On the right of a can-bodied toy robot, one post must steady the can and carry the pivot of a swinging arm. With the datum on top of the cradle at the face toward the can (millimetres, x outward, y to the rear, z up), the cradle has a socket from x 1.3 to 8.2, 13 wide about y 0 and 5.1 deep; the 66 can stands with its axis 33.5 inward at y -2.5; the arm's pivot pin lies at y 9.5, z 21.5, with a 4.9 shank from x 8.1 to the arm's face at x 16 and a 6.4 head, 1.2 thick, on the can's side; and a rubber band 1.5 wide passes round the post at z 29. A leg swings beyond x 10.5 in front of the pivot, the arm pushes with less than 1 N, and a child plugs the post in with up to 50 N; 100,000 a year.

The arm's face lies 5.5 mm beyond the leg's inner face, so the pivot has to reach out behind the leg. A round lug does this, while the post itself stays 9.3 mm wide and clears the leg by 1.2 mm.

The lug's eye is 5.1 mm wide for the 4.9 mm pin and 7.8 mm long, which limits the pin's tilt to about 0.2 / 7.8, or 1.5 degrees. It ends 0.1 mm short of the arm. Beside it the post is cut away for the pin's head, down to z 18.0. The head reaches down to 18.3, so it has 0.3 mm to spare; with a cut that stops at z 18.4 it catches on a 0.1 mm step at the lug's root and can take up the arm's 0.1 mm of end play.

Above z 20 the post narrows to a tongue 8.7 by 13 mm. The band goes round it, over an edge rounded to 1 mm.

The post is moulded in ABS and drawn forward, hollowed from the rear to 1.3 mm walls. A slide forms the eye. The plug is 0.03 mm larger than its socket and has chamfered ends. A bored boss and a rib stand on the front.

CAD program (CadQuery, mm):

```python
"""Right upright, on the brief's datum but mirrored at the end: in the result, outward is -x."""

import cadquery as cq

WALL = 1.3
DRAFT = 0.6
PLUG_PRESS = 0.03
LAND = 2.9
PLAY, END_PLAY = 0.2, 0.1  # of the snap pins in their eyes, and at each thrust face
LEAD = 0.3  # lead-in chamfer
CRANK = (0, 53)
SHOULDER = (9.5, 98)
PUSH_D = 4.9
BOX_TOP = 15.5
CRADLE_Z = CRANK[1] + BOX_TOP
CRADLE_X, CRADLE_Y, CRADLE_H = 43, 7.8, 8
PLUG_Y = 6.5
PLUG_L = 5
PLUG_HALF = PLUG_Y + PLUG_PRESS / 2
UPRIGHT_X, UPRIGHT_W, UPRIGHT_STEP, UPRIGHT_H = 33.5, 9.3, 20, 32  # 67 apart, for cans of 66 +- 0.5
TONGUE_W, TONGUE_FRONT, TONGUE_REAR, TONGUE_R = 8.7, -7, 6, 1
SOCKET_X = (UPRIGHT_X + WALL, CRADLE_X - WALL)
ARM_X = 51
ARM_BOSS_L = 1.5  # the shoulder's eye stands out on the inside, so that the arm can't rock and let the lifted foot sag
CAN_Z = CRADLE_Z + CRADLE_H


def side(x):
    return cq.Workplane("YZ", origin=(x, 0, 0))


def level(z):
    return cq.Workplane("XY", origin=(0, 0, z))


def front(y):
    """Sketches in (x, z); a positive height runs forward."""
    return cq.Workplane("XZ", origin=(0, y, 0))


def box_points(us, vs):
    return [(us[0], vs[0]), (us[1], vs[0]), (us[1], vs[1]), (us[0], vs[1])]


UPRIGHT_PIN = (SHOULDER[0], SHOULDER[1] - CAN_Z)
UPRIGHT_ROOMS = [(CRADLE_Y, box_points((WALL, UPRIGHT_W - WALL), (WALL, UPRIGHT_STEP - WALL)), 2 * CRADLE_Y - WALL),
                 (TONGUE_REAR, box_points((WALL, TONGUE_W - WALL), (UPRIGHT_STEP, UPRIGHT_H - WALL)), TONGUE_REAR - TONGUE_FRONT - WALL),
                 (PLUG_HALF, box_points((2 * WALL, UPRIGHT_W - 2 * WALL + 0.2), (WALL - PLUG_L, 0)), 2 * PLUG_Y - WALL)]
LUG_X, LUG_END, LUG_R = UPRIGHT_W - WALL + 0.1, ARM_X - ARM_BOSS_L - END_PLAY - UPRIGHT_X, 3.8
KEY_AT = (3.2, 13.6)
PIN_RELIEF = UPRIGHT_STEP - WALL - 0.7  # room for the push pin's head, which reaches down to 18.3


def upright():
    """The post without the boss and rib on its front, drawn with x outward; the face toward the can is at x = 0."""
    body = front(CRADLE_Y).polyline(box_points((0, UPRIGHT_W), (0, UPRIGHT_STEP))).close().extrude(2 * CRADLE_Y, taper=DRAFT)

    tongue = (
        level(UPRIGHT_STEP - 0.5)
        .polyline([(0, TONGUE_REAR), (0.15, TONGUE_FRONT), (TONGUE_W - 0.15, TONGUE_FRONT), (TONGUE_W, TONGUE_REAR)])
        .close()
        .extrude(UPRIGHT_H - UPRIGHT_STEP + 0.5)
    )
    tongue = tongue.edges("|Z").edges("<Y").edges(">X").fillet(TONGUE_R)
    tongue = tongue.edges("|Z").edges("<Y").edges("<X").fillet(0.5)
    slope = (
        side(-1)
        .polyline([(TONGUE_REAR, UPRIGHT_H), (TONGUE_FRONT, UPRIGHT_H - 0.15), (TONGUE_FRONT, UPRIGHT_H + 1), (TONGUE_REAR, UPRIGHT_H + 1)])
        .close()
        .extrude(UPRIGHT_W + 2)
    )
    body = body.union(tongue).cut(slope)

    x0, x1 = SOCKET_X[0] - UPRIGHT_X - PLUG_PRESS / 2, SOCKET_X[1] - UPRIGHT_X + PLUG_PRESS / 2
    plug = [(x0, 0.5), (x0, LEAD - PLUG_L), (x0 + LEAD, -PLUG_L), (x1 - LEAD, -PLUG_L), (x1, LEAD - PLUG_L), (x1, 0.5)]
    body = body.union(front(PLUG_HALF).polyline(plug).close().extrude(LAND))
    body = body.union(front(PLUG_HALF - LAND).polyline(plug).close().extrude(2 * PLUG_HALF - LAND, taper=DRAFT))

    for y, room, depth in UPRIGHT_ROOMS:
        body = body.cut(front(y).polyline(room).close().extrude(depth, taper=DRAFT))

    y, z = UPRIGHT_PIN
    lug_l = LUG_END - LUG_X
    web = (
        front(y)
        .polyline(box_points((LUG_X - 0.1, UPRIGHT_W + 0.8), (z - LUG_R, z + LUG_R)))
        .close()
        .extrude(6.5, taper=DRAFT)
    )
    lug = side(LUG_X).center(y, z).circle(LUG_R - 0.1).extrude(lug_l).faces(">X").edges().chamfer(0.2)
    eye_r = (PUSH_D + PLAY) / 2
    eye = (
        cq.Workplane("XY", origin=(LUG_X, y, z))
        .polyline([(0, 0), (0, eye_r + LEAD), (LEAD, eye_r), (lug_l, eye_r), (lug_l, 0)])
        .close()
        .revolve(360, (0, 0, 0), (1, 0, 0))
    )
    relief = (
        front(TONGUE_REAR)
        .polyline(box_points((-1, LUG_X), (PIN_RELIEF, UPRIGHT_H)))
        .close()
        .extrude(-2 * LUG_R - 1)
    )
    return body.union(web).union(lug).cut(eye).cut(relief)


boss = front(0.5 - CRADLE_Y).moveTo(*KEY_AT).circle(6 / 2).extrude(6, taper=DRAFT)
rib = front(0.5 - CRADLE_Y).polyline(box_points((5.5, TONGUE_W), (12.6, 14.6))).close().extrude(6, taper=DRAFT)
key_hole = front(2 - CRADLE_Y).moveTo(*KEY_AT).circle(3.2 / 2).extrude(7.5 - WALL, taper=DRAFT)

result = upright().union(boss).union(rib).cut(key_hole).mirror("YZ")
```
